A grill's domed lid is 0.8 mm sheet, cut away at the back so that it can swing up. Opened, it stops on two rubber bumpers at the edge of the cut, and the thin edge can't lead that force to the hinges. Design the reinforcement. The datum is the bowl's axis at floor level; y rearward, z up, in mm, lid shut.

- Lid's outside: a cone, radius 227.5 at y 2, z 850, narrowing upward by 5.5 degrees a side, its axis leaning 5 degrees rearward. A radius of 50 leads into a sphere of radius 500 centred at y 60, z 485.
- The cut's edge, seen from the side: (154, 859), (155, 888), (186, 908), (217, 929), (239, 963).
- Hinge brackets, 22 high, are welded on at both sides, from y 137 to 152, centred at z 870.
- The bumpers, at x ±17, grip an edge 3 thick in all.
- The bumpers push with 27 N together; the moment at the hinges is 1.8 N·m.
- Hot and outdoors. 60,000 a year.

The force starts at the middle of the back and ends at the two hinges, so the piece is one strap that follows the cut from hinge to hinge. It lies on the lid's outside, where the brackets are welded, with 0.1 mm between the curves for fit.

The bumpers grip 3 mm. The lid takes 0.8 mm of that, which leaves 2 mm for the strap. It is steel like the lid, so the two can be welded and enamelled together.

Seen from the side, the strap is about 32 mm wide along the back. If each half had to carry its 900 N·mm by bending flat, that would be 900 / 21 = 43 MPa; edgewise it is far less. At the sides it deepens to about 60 mm, which gives each hinge bracket a full landing.

Along the back, its edge keeps 0.5 to 2 mm clear of the lid's cut, so a small shift in welding doesn't make it stand proud. Its corners are rounded.

It is blanked, pressed to the lid's curve and trimmed.

The part in CadQuery (millimetres):

```python
"""Lid stiffener."""

from math import cos, radians, sin, tan
import cadquery as cq

LID_R = 227.5
SKIRT_R = 236
SKIRT_Z = 842
LID_DRAFT = 5.5
LID_LEAN = 5
LID_ROUND = 50
LID_CONE = cq.Location((0, 2, 850), (1, 0, 0), -LID_LEAN)
CROWN_R = 500
CROWN_Y = 60
CROWN_Z = 985
CROWN = (0, CROWN_Y, CROWN_Z - CROWN_R)
FRONT_Y = 80
STIFFENER_T, STIFFENER_GAP = 2, 0.1
STIFFENER = [(118, 857, 6), (152, 859.5, 4), (153, 889, 10), (185, 910, 40), (216.5, 929.5, 6), (239, 964), (230, 982), (118, 902, 25)]


def rounded(corners):
    """The closed profile inside corners (x, y) or (x, y, radius)."""
    points = [cq.Vector(c[0], c[1]) for c in corners]
    profile = cq.Workplane("YZ")
    for k, (at, corner) in enumerate(zip(points, corners)):
        back, on = (points[k - 1] - at).normalized(), (points[(k + 1) % len(points)] - at).normalized()
        half = back.getAngle(on) / 2
        r = corner[2] if len(corner) > 2 else 0
        start, end = at + back * (r / tan(half)), at + on * (r / tan(half))
        profile = profile.lineTo(start.x, start.y) if k else profile.moveTo(start.x, start.y)
        if r:
            middle = at + (back + on).normalized() * (r / sin(half) - r)
            profile = profile.threePointArc((middle.x, middle.y), (end.x, end.y))
    return profile.close()


def ball(centre, r):
    return cq.Workplane("XY").sphere(r).rotate((0, 0, 0), (0, 0, 1), -90).translate(centre)


def lid_dome(inset):
    """The rear of the lid's cone and crown, with their faces set in from the outside."""
    r, taper = LID_R - inset / cos(radians(LID_DRAFT)), tan(radians(LID_DRAFT))
    cone = cq.Solid.makeCone(r + 50 * taper, r - 200 * taper, 250)
    cone = cone.moved(LID_CONE * cq.Location((0, 0, -50), (0, 0, 1), -90))
    return (
        cq.Workplane("XY", origin=(0, FRONT_Y, SKIRT_Z))
        .box(600, 220, 200, centered=(True, False, False))
        .intersect(cone)
        .intersect(ball(CROWN, CROWN_R - inset))
        .edges("%BSPLINE")
        .edges(">Y")
        .fillet(LID_ROUND - inset)
    )


result = (
    rounded(STIFFENER)
    .extrude(SKIRT_R, both=True)
    .intersect(lid_dome(-STIFFENER_GAP - STIFFENER_T))
    .cut(lid_dome(-STIFFENER_GAP))
)
```
